A generator set's frame has a hoop at each end. This part ties the hoops together at the top and serves as a lifting point.

- It is welded between the flat inner faces of the hoops' top bars, which are 650 mm apart.
- The bars are 25 mm square, with corners rounded to 3 mm. They are straight to 160 mm either side of the frame's middle, and the parts stand 135 mm either side of it, centred on the bars' height.
- A fuel gauge below reaches to 19.5 mm under the bars' centreline, and a rubber plug in the top cover, right below one of the parts, to 17.5 mm.
- Lifting the filled set puts 600 N upward on each part, at worst in the middle.
- It is lifted by slings, touched by bare hands and used outdoors.
- 6,000 a year.

At mid-span the lift gives 600 x 650 / 4 = 97.5 N m if the ends are taken as free to turn. A 20 x 20 x 1.5 square tube in S235 has a section modulus of 583 mm³ with its rounded corners, so it sees 167 MPa against a yield of 235. A 16 mm tube with the same wall has at most 385 mm³ and would pass 250 MPa.

The 20 mm size also suits the joint: the bar's flat is 19 mm high between its rounded corners, so the tube overlaps each corner by 0.5 mm, where the gap is only 0.04 mm. The welds above and below are fillets between the tube and these rounded corners. Its underside is 10 mm below the bars' centreline, 9.5 mm clear of the gauge and 7.5 mm clear of the plug. The corners are rounded to 3 mm, which suits a bare hand.

The hoops' faces are flat and parallel, so the part is a plain length of 650 mm sawn square at both ends. It needs no holes and no tooling.

CAD program (FreeCAD, mm):

```python
"""Top tube. The origin is in the middle of its own axis, 135 mm to the side of the frame's middle."""

import FreeCAD as App
import Part
from FreeCAD import Vector

LENGTH = 700
TUBE = 25
TUBE_WALL = 1.5
TUBE_CORNER = 3
INNER_X = LENGTH / 2 - TUBE
TOP_TUBE = 20


def oblong(size, r, start, end):
    """A square bar along x with rounded long edges."""
    bar = Part.makeBox(end - start, size, size, Vector(start, -size / 2, -size / 2))
    long_edges = [e for e in bar.Edges if e.BoundBox.XLength > (end - start) / 2]
    return bar.makeFillet(r, long_edges)


def square_tube(size, start, end, wall=TUBE_WALL):
    outer = oblong(size, TUBE_CORNER, start, end)
    inner = oblong(size - 2 * wall, TUBE_CORNER - wall, start, end)
    return outer.cut(inner)


tube = square_tube(TOP_TUBE, -INNER_X, INNER_X)

result = tube
Part.show(result)
```
